Whenever a bushing is live, its test pin must be earthed. This cap covers the pin and does that through a spring. Datum: the seat on the fitting below it, outward positive.

It has to suit:
- a fitting with an M16 × 1 male thread, 9 long, and a flat seat round it;
- an O-ring, 17 × 2, on that seat, kept in the cap when it is off;
- a pin of 4 mm diameter ending at 37, with an 8 mm collar whose outer face is at 24;
- a coil spring, 7 mm outside, 19 long when free, 2.5 N/mm, pressing on that collar with 5 to 30 N and staying in the cap;
- a 24 mm spanner, tightened to 5 Nm;
- the flange's edge, 48 mm out, which it must not pass.

It lives outdoors and is removed at shutdowns.

The cap is part of the earth path and is unscrewed often. Brass C360 conducts, and it is less likely than stainless to seize on a steel thread. It is turned from 24 mm hexagon bar and nickel plated against weather.

Depth sets the spring force. The spring's seat is at 38, so 14 mm is left above the pin's collar. The 19 mm spring is squeezed by 5 mm and gives about 12.5 N. The last 2 mm of the bore is 6.7 mm in diameter, a little under the spring, and grips its end coils. A 2 mm end wall makes the cap 40 long.

Between spring seat and thread the bore is 15 mm, well clear of the pin.

At the rim, a recess 20.5 mm across and 1.5 deep holds the 21 mm O-ring by its outside and squeezes its cord 25% when the rim seats. The thread behind it reaches 11 mm, past the end of the fitting.

CAD program (CadQuery, mm):

```python
"""Tap cap."""

import cadquery as cq

TAP_AF = 24
TAP_HEX_H = 8
CAP_H = 40
CAP_END_D = 22
CAP_CHAMFER = 4
CAP_D, CAP_PITCH, NIPPLE_L, CAP_THREAD = 16, 1, 9, 11  # M16 x 1 for the cap
TAP_RECESS_D = 20.5
TAP_RECESS_DEPTH = 1.5
BUSH_NOSE = 14  # clearance in air from the body's mouth to the stem
BUSH_Z1 = TAP_HEX_H + NIPPLE_L + BUSH_NOSE
STEM_COLLAR_T = 1
TAP_SPRING_L = 14
TAP_SPRING_Z = BUSH_Z1 + STEM_COLLAR_T
CAP_DEPTH = TAP_SPRING_Z + TAP_SPRING_L - TAP_HEX_H
CAP_SEAT_D, CAP_SEAT_DEPTH = 6.7, 2  # grips the spring's closed end coils

hexagon = (
    cq.Workplane("XY")
    .polygon(6, TAP_AF, circumscribed=True)
    .extrude(CAP_H)
    .rotate((0, 0, 0), (0, 0, 1), 30)
)

cap = (
    cq.Workplane("XY")
    .circle(CAP_END_D / 2 + CAP_CHAMFER)
    .extrude(CAP_H)
    .faces(">Z")
    .edges()
    .chamfer(CAP_CHAMFER)
    .intersect(hexagon)
)

for diameter, depth in [
    (TAP_RECESS_D, TAP_RECESS_DEPTH),
    (CAP_D, CAP_THREAD),
    (CAP_D - CAP_PITCH, CAP_DEPTH - CAP_SEAT_DEPTH),
    (CAP_SEAT_D, CAP_DEPTH),
]:
    cap = cap.faces("<Z").workplane(origin=(0, 0, 0)).hole(diameter, depth)

result = cap
```
